- Closes the front of an oil-filled thruster motor, carries the rotor's front bearing and holds the rim of a pressure-balancing diaphragm.
- Datum: the motor can's front face, inward positive. The can is 64 mm outside with a 46 mm bore and six M3 threads on a 55 mm circle.
- Bearing 608 (8 x 22 x 7) sits from +2 to +9. A wave spring giving 20 N needs 1 mm in front of it.
- The nose cap's mounting face is at -7; its 43.9 mm pilot enters 1.5 mm. Its screws pass through this part into the can.
- The diaphragm's rim is 43 mm across and 1.5 thick, to be squeezed 0.3. It works in a 36 mm bore; its 0.5 mm thick crown stands at -6 and moves 4 mm inward.
- Oil must pass freely between diaphragm and motor, at up to 0.3 bar above the sea outside.
- 240 a year.

Three jobs share one axis, so this is a turned disc of 6061-T6 with a spigot. The spigot is 45.9 mm in the 46 mm bore and 9 mm long. Its groove leaves 1.5 mm for a 2 mm O-ring, a 25 % squeeze.

The bearing's seat is 22.01 mm, so the outer ring can slide under the spring. It is 8 mm deep: 7 for the bearing and 1 for the spring. An 18 mm bore behind it clears the inner ring.

From the front, a 44 mm recess 2.7 mm deep takes the nose's pilot and leaves 1.2 mm for the 1.5 mm rim. The 36 mm oil room goes on to -1.5, which just gives the crown its 4 mm. A 2.5 mm web remains between oil room and spring, enough for a 20 N preload.

Three 3 mm holes on a 31 mm circle let oil past the bearing. Six 3.4 mm holes pass the nose's screws, so one set clamps both parts.

The model, in FreeCAD:

```python
"""End shield."""

import math
import FreeCAD as App
import Part
from FreeCAD import Vector

CLEAR = {2.5: 2.9, 3: 3.4, 4: 4.5, 5: 5.5, 6: 6.6, 8: 9.0}
GROOVE = {2: (1.5, 2.8), 3: (2.5, 4.0)}  # O-ring cord -> depth and width of its groove
spigot_play = 0.1
seat_play = 0.01
lead_in = 0.5
can_d = 64
can_bore = 46
can_spigot = 9
can_pcd = 55
can_screws = [30 + 60 * i for i in range(6)]
seam = 0.3
shield_t, shield_floor, preload_gap, oil_way_pcd = 7, -1.5, 1, 31  # the end shield's flange, the floor of its oil room, and the room for the wave spring
diaphragm_bore = 36
diaphragm_seat = 44
diaphragm_flange = 1.5
diaphragm_squeeze = 0.3
vent_d = 3
wall_z = 76
B608 = (8, 22, 7)  # bore, outside, width; open bearings of clearance C3
ring_relief = 18
rotor_bearings = (2, wall_z)


def polar(r, angle):
    return r * math.cos(math.radians(angle)), r * math.sin(math.radians(angle))


def rims(shape, *circles):
    """The circular edges (diameter, z) round the axis."""
    return [e for e in shape.Edges if isinstance(e.Curve, Part.Circle)
            and any(abs(2 * e.Curve.Radius - d) < 1e-3 and (e.Curve.Center - Vector(0, 0, z)).Length < 1e-3 for d, z in circles)]


def ring_of(z, pcd, angles):
    return [Vector(*polar(pcd / 2, a), z) for a in angles]


def evenly(count, first=0):
    return [first + 360 * i / count for i in range(count)]


def drilled(shape, d, depth, spots, way=1):
    """Holes from the spots on a face whose normal points up (1) or down (-1)."""
    return shape.cut([Part.makeCylinder(d / 2, depth, p, Vector(0, 0, -way)) for p in spots])


def ring_groove(shape, bore, z, cord):
    """The groove for an O-ring that seals in that bore."""
    depth, width = GROOVE[cord]
    ring = Part.makeCylinder(bore / 2 + 1, width, Vector(0, 0, z))
    core = Part.makeCylinder(bore / 2 - depth, width, Vector(0, 0, z))
    return shape.cut(ring.cut(core))


def stack(*steps):
    """Cylinders (diameter, z0, z1) on the axis."""
    first, *others = [Part.makeCylinder(d / 2, z1 - z0, Vector(0, 0, z0)) for d, z0, z1 in steps]
    return first.multiFuse(others).removeSplitter()


can_plug = can_bore - spigot_play
rotor_seat = B608[1] + seat_play
can_ring_z = 3  # the O-rings' grooves, from the can's faces
nose_face = -shield_t + 1.5  # the end of the nose's pilot, which clamps the diaphragm's flange
diaphragm_z = nose_face + diaphragm_flange - diaphragm_squeeze

shield = stack((can_d, -shield_t, 0), (can_plug, 0, can_spigot))
shield = ring_groove(shield, can_bore, can_ring_z, 2)

top = [Vector(0, 0, can_spigot)]
shield = drilled(shield, rotor_seat, can_spigot - rotor_bearings[0] + preload_gap, top)
shield = drilled(shield, ring_relief, can_spigot + shield_t, top)

bottom = [Vector(0, 0, -shield_t)]
shield = drilled(shield, diaphragm_seat, shield_t + diaphragm_z, bottom, -1)
shield = drilled(shield, diaphragm_bore, shield_t + shield_floor, bottom, -1)

shield = shield.makeChamfer(lead_in, rims(shield, (can_plug, can_spigot), (rotor_seat, can_spigot)))
shield = shield.makeChamfer(seam, rims(shield, (can_d, -shield_t), (diaphragm_seat, -shield_t)))

shield = drilled(shield, vent_d, can_spigot + shield_t, ring_of(can_spigot, oil_way_pcd, evenly(3, can_screws[0])))
shield = drilled(shield, CLEAR[3], shield_t, ring_of(0, can_pcd, can_screws))

result = shield
Part.show(result)
```
